This plate carries a small servo motor in a robot's wrist and lets a fitter set the belt's tension. Origin: motor axis on the pocket's floor; x toward the driven pulley, z across, height above the floor.

The motor hangs below through a window. It has a 40 mm square flange, a 30 mm pilot 2.5 mm high, and two M4 threads on a 46 mm circle, at x = 16.3, z = −16.3 and x = −16.3, z = 16.3. The floor has four M4 threads at x = ±18.5, z = ±26. The pocket ends at x = −31.5 and z = ±31.5, and its cover is 23 mm above the floor.

The two belt strands pass 15.5 to 21.5 mm above the floor, about 21.7 mm apart between the tips of their teeth. A fixed 5 mm post stands at x = 52.5, z = 0, to push against, and ends 14 mm above the floor. The belt pulls the motor toward the post with 100 N. The setting needs ±2 mm. We build 300 robots a year, one plate in each.

Mounting and tensioning fit in one bent sheet: a flat plate that slides, and an upright tab that takes the jack screw.

The plate is 3 mm steel, 53 by 61 mm, which leaves 1 mm to each side of the pocket. A 30.3 mm hole centres the motor's pilot, and two 4.5 mm holes at opposite corners take its screws. Four slots, 8 by 4.5 mm, give the M4 floor screws their ±2 mm.

The tab is 14 mm wide, so it stands between the belt strands with almost 4 mm to spare on each side, and ends 18 mm above the floor. Its M4 thread is 9.5 mm up, below the strands. There 100 N bends the tab with 100 × 8 / (14 × 3²/6) = 38 MPa, little for S235.

The blank is laser-cut and set back 3 mm beside the tab, so that only the tab is bent. The tab's hole is less than 2 mm from the bend, which would pull it out of round, so it is drilled and tapped after bending. Then the plate is zinc plated.

The model, in CadQuery:

```python
"""Motor plate.

The origin is on the pocket's floor where the bend starts, 28.5 mm from the motor axis toward the driven pulley.
x runs as in the brief, y along the brief's -z, and z is the height above the floor.
"""

import cadquery as cq

SHEET = 3
BEND_R = 3  # inner bend radius
SERVO_PILOT, SERVO_PCD = 30, 46
J5_FACE = 29
BELT_FLOOR = J5_FACE + 14
J5_MOTOR_X = -142.5
JACK_Y = 52.5
JACK_BEND_X = -114

t = SHEET
r = t + BEND_R
motor_x = J5_MOTOR_X - JACK_BEND_X

sheet = (
    cq.Workplane("XY")
    .box(53, 61, t, centered=(False, True, False))
    .translate((-56, 0, 0))
    .edges("|Z and <X").fillet(5)
    .edges("|Z and >X").fillet(3)
)

# The tongue, the bend and the flange
flange = (
    cq.Workplane("XZ")
    .moveTo(-3, 0)
    .lineTo(0, 0)
    .tangentArcPoint((r, r), relative=False)
    .lineTo(r, r + 12)
    .lineTo(BEND_R, r + 12)
    .lineTo(BEND_R, r)
    .tangentArcPoint((0, t), relative=False)
    .lineTo(-3, t)
    .close()
    .extrude(7, both=True)
    .edges("|X and >Z").fillet(2)
)
sheet = (
    sheet.union(flange)
    .edges(cq.selectors.BoxSelector((-3.5, -7.5, 0.5), (-2.5, 7.5, t - 0.5)))
    .fillet(1)
)

motor = cq.Workplane("XY", origin=(motor_x, 0, 0))
pilot = motor.circle((SERVO_PILOT + 0.3) / 2).extrude(t)
motor_screws = (
    cq.Workplane("XY", origin=(motor_x, 0, 0))
    .polarArray(SERVO_PCD / 2, 45, 360, 2)
    .circle(4.5 / 2)
    .extrude(t)
)
windows = (
    cq.Workplane("XY", origin=(motor_x, 0, 0))
    .rarray(37, 52, 2, 2)
    .rect(8, 4.5)
    .extrude(t)
    .edges("|Z").fillet(2.2)
)
jack_screw = cq.Workplane("YZ", origin=(0, 0, JACK_Y - BELT_FLOOR)).circle(4 / 2).extrude(2 * SHEET)

result = sheet.cut(pilot).cut(motor_screws).cut(windows).cut(jack_screw)
```
